The shaft of a hoist motor drives the first gear and an encoder. Positions run along the axis from the inner face of the front bearing, positive toward the gear.

- Front bearing 6205 (25 x 52 x 15): 0 to 15. Shaft seal for 25 mm: 21 to 28.
- Driven wheel: 77 teeth, module 1.25, faces at 48 and 61, centre distance 58.75 mm.
- Rotor, bore 28 mm: -197 to -93, pressed on from the rear.
- Rear bearing 6204 (20 x 47 x 14): -242 to -228, pressed on from the rear.
- Encoder hub: from -248 backward, 25 mm long, D-shaped bore of 10 mm with its flat 4 mm from the axis.
- The front bearing and seal go on over the gear end.
- 4 N m at 1,420 rpm, in both directions. Oil on the gear side only.

At this centre distance and module the pinion has 17 teeth. Its root is only 18 mm across, too thin to bore for a separate shaft, so the teeth are hobbed on the shaft itself. Their tips measure 23.75 mm, and the 25 mm bearing still slides over them. The seal's free lip is about 1 mm smaller than its shaft and can catch on the teeth, so a thin, smooth sleeve must cover them while the seal is fitted.

The tooth force is 4 N m / 10.6 mm = 376 N. On 13 mm of shared width that bends the teeth with about 76 MPa. 16MnCr5 is case hardened for wear on the flanks. The teeth are 18 mm wide, so they overlap the wheel on both sides.

From the 32 mm collar behind the front bearing the shaft steps down toward the rear: 28.04 mm for a tight rotor, 25, then 20 for the rear bearing and 10 for the encoder. Each piece passes the smaller steps freely. Bearing seats are 0.012 mm over size and ground after hardening. If the front seat's 25.012 mm ran on under the seal, the bearing would be pressed across the seal's track and could score it, which lets oil into the motor. So the seat ends at 16 mm, and from there to 30 mm the shaft measures 24.95 mm, ground as well, which the bearing passes freely. A flat on the last step drives the encoder without a key.

The model, in FreeCAD:

```python
"""Motor shaft. z points toward the gear, and the front bearing's inner face lies at z = 25."""

import FreeCAD as App
import Part
from FreeCAD import Vector
from math import acos, atan2, cos, degrees, hypot, pi, radians, sin, tan


def polar(radius, angle, z=0):
    return Vector(radius * cos(radians(angle)), radius * sin(radians(angle)), z)


STAGES = [(1.25, 17, 77), (1.5, 19, 83), (2.5, 17, 64)]  # module, pinion and wheel, from the motor on: 74.5 to 1
CASE_FLOOR = 53
CASE_RIM = 117.6
GASKET_T, GASKET_SQUEEZE = 0.5, 0.1
COVER_FACE = CASE_RIM + GASKET_T - GASKET_SQUEEZE
MOTOR_END = -205
STACK = (-165, -75)
ROTOR_SEAT = 28
SHIELD_T = 17
SENSOR_SHAFT = 10
SENSOR_FLAT = 4
TIGHT = 0.012
SEAL_TRACK = 24.95  # ground; the front bearing passes it without scoring it
CLUTCH_END = 92
ROTOR_FIT = ROTOR_SEAT + 0.04
PINION_FACES = [(70.5, 88.5), (CLUTCH_END, COVER_FACE), (55.5, 90.5)]


def both_ways(size):
    return (-size / 2, size / 2)


def outline(points):
    return Part.Face(Part.makePolygon(points + points[:1]))


def section(start, outside, edge=0.5):
    """Half the section of a turned piece. From z = start, each step is (diameter, where it ends); outer corners get a chamfer."""
    ends = [start] + [z for _, z in outside]
    ring = [Vector(d / 2, 0, z) for k, (d, _) in enumerate(outside) for z in ends[k:k + 2]]
    ring += [Vector(0, 0, ends[-1]), Vector(0, 0, start)]
    points = []
    for before, here, after in zip(ring[-1:] + ring, ring, ring[1:] + ring[:1]):
        back, on = before - here, after - here
        size = min(edge, round(0.4 * min(back.Length, on.Length), 1))
        if here.x > 0 and size >= 0.2 and back.x * on.z - back.z * on.x < 0:
            points += [here + back * (size / back.Length), here + on * (size / on.Length)]
        else:
            points.append(here)
    return outline(points)


def backlash(module):
    return round(0.05 * module, 2)


def gear(module, teeth, z):
    """A 20 degree involute gear with a tooth on +x, as a hob leaves it."""
    r, slope, nose = module * teeth / 2, radians(20), 0.3 * module
    half_gap, sunk = pi * module / 4 + backlash(module) / 2, 1.25 * module - nose
    flat = half_gap - sunk * tan(slope) - nose / cos(slope)

    def root(angle):
        lead = sunk / tan(radians(angle))
        x, y = lead + nose * cos(radians(angle)), r - sunk - nose * sin(radians(angle))
        return hypot(x, y), degrees(atan2(x, y) - (lead - flat) / r)

    def flank(radius):
        a = acos(r * cos(slope) / radius)
        return radius, degrees(half_gap / r + tan(a) - a - tan(slope) + slope)

    side = [root(90), root(42), root(20), flank(r), flank(r + module)]
    edges = []
    for k in range(teeth):
        gap, pitch = 360 * (k - 0.5) / teeth, 360 / teeth
        up = [polar(radius, gap + a, z) for radius, a in side]
        down = [polar(radius, gap + pitch - a, z) for radius, a in side[::-1]]
        for arc in (up[:3], up[2:], (up[-1], polar(r + module, gap + pitch / 2, z), down[0]), down[:3], down[2:]):
            edges.append(Part.Arc(*arc).toShape())
        edges.append(Part.LineSegment(down[-1], polar(side[0][0], gap + pitch + side[0][1], z)).toShape())
    return Part.Face(Part.Wire(edges))


def cut_teeth(module, teeth, z0, z1):
    return gear(module, teeth, z0).extrude(Vector(0, 0, z1 - z0))


MOTOR_BEARING = (25, 40)


def sensor_flat(end):
    """The floor of the flat that drives a sensor's hub, on the +x side of a stub that comes out of its housing at z = end."""
    y0, y1 = both_ways(SENSOR_SHAFT + 10)
    return outline([Vector(SENSOR_FLAT, y, z) for y, z in ((y0, end - 30), (y1, end - 30), (y1, end), (y0, end))])


ROTOR = (STACK[0] - 7, STACK[1] + 7)
SHIELD_BEARING = MOTOR_END - 12
SHIELD_OUT = MOTOR_END - SHIELD_T

module, teeth, _ = STAGES[0]
z0, z1 = PINION_FACES[0]
shaft = section(SHIELD_OUT - 24, [(SENSOR_SHAFT, SHIELD_BEARING - 1), (20 + TIGHT, SHIELD_BEARING + 14), (25, ROTOR[0]), (ROTOR_FIT, ROTOR[1]),
                                  (32, MOTOR_BEARING[0]), (25 + TIGHT, MOTOR_BEARING[1] + 1), (SEAL_TRACK, CASE_FLOOR + 2), (18, z0 + 2)])
shaft = shaft.revolve(Vector(0, 0, 0), Vector(0, 0, 1), 360)
shaft = shaft.fuse(cut_teeth(module, teeth, z0, z1)).removeSplitter()
shaft = shaft.cut(sensor_flat(SHIELD_OUT).extrude(Vector(SENSOR_SHAFT, 0, 0)))

result = shaft
Part.show(result)
```
